Please design the lead screw of a milling table. It does not turn: it is held in the table, and a driven nut in the saddle pulls the table along it.

Datum is the table's middle. At each end an iron bracket holds the screw. Its inner face is at 700 mm, it is 22 mm thick with a 20.5 mm hole, and there is at least 40 mm of free room beyond. The bronze nut is Tr32x6 and 64 mm long; its middle runs from -525 to +425. The screw is wound into the nut from the negative end, before the brackets go on. Stop tubes of 32.4 mm bore are then slipped over it from both ends.

An overload clutch limits the pull to 12 kN either way. The nut's friction meanwhile tries to turn the screw with 34 N m. Oil drips on the nut. Yearly need: 150.

The screw must take 12 kN endways and refuse to turn under 34 N m.

Its body is 1,400 mm long, so its shoulders meet both brackets' inner faces. Ends of 20 mm diameter pass through and stand 45 mm out, threaded M20 from 15 mm on, so that a nut clamps each 22 mm bracket against the shoulder. Friction at the shoulders needs about 11 kN of clamping at each end; with 12 kN of feed load on top, an M20 end sees 23 kN on 245 mm2, or 94 N/mm2.

The Tr32x6 thread runs from -660 to +700. It is open at the positive end, where the nut starts, and covers the nut's whole run from -557 to +457.

With the nut at its furthest, 1,225 mm of screw can be pushed. Its 25 mm core would buckle at about 26 kN, twice the load.

C45 is turned and threaded on a long lathe. The 32 mm crest leaves the stop tubes 0.4 mm.

CAD program (build123d, mm):

```python
"""Table screw."""

from build123d import *

TABLE_SIZE = (400, 1400, 95)
ADD = Mode.ADD
DATUM = Location()


def outline(points):
    """A sketch through (u, v) or (u, v, corner radius)."""
    with BuildSketch() as drawn:
        Polygon(*[p[:2] for p in points], align=None)
        for u, v, radius in (p for p in points if len(p) > 2 and p[2]):
            fillet(drawn.vertices().sort_by_distance((u, v, 0))[0], radius)
    return drawn.sketch


def turned(profile, mode=ADD, place=DATUM):
    """A profile (r, z) revolved about the place's z."""
    revolve(place * (Plane.XZ * outline(profile)), Axis(place.position, Plane(place).z_dir), mode=mode)


def stepped(start, steps, edge=0.5):
    """A shaft from start through (diameter, end of that step), with both ends chamfered."""
    profile, z = [], start
    for d, end in steps:
        profile += [(d / 2, z), (d / 2, end)]
        z = end
    first, last = steps[0][0] / 2, steps[-1][0] / 2
    turned([(0, start), (first - edge, start), (first, start + edge), *profile[1:-1], (last, z - edge), (last - edge, z), (0, z)])


TABLE_END = TABLE_SIZE[1] / 2

with BuildPart() as screw:
    stepped(-TABLE_END - 45, [(20, -TABLE_END), (32, TABLE_END), (20, TABLE_END + 45)], 1.5)  # Tr32x6, open at the far end for the nut

result = screw.part
```
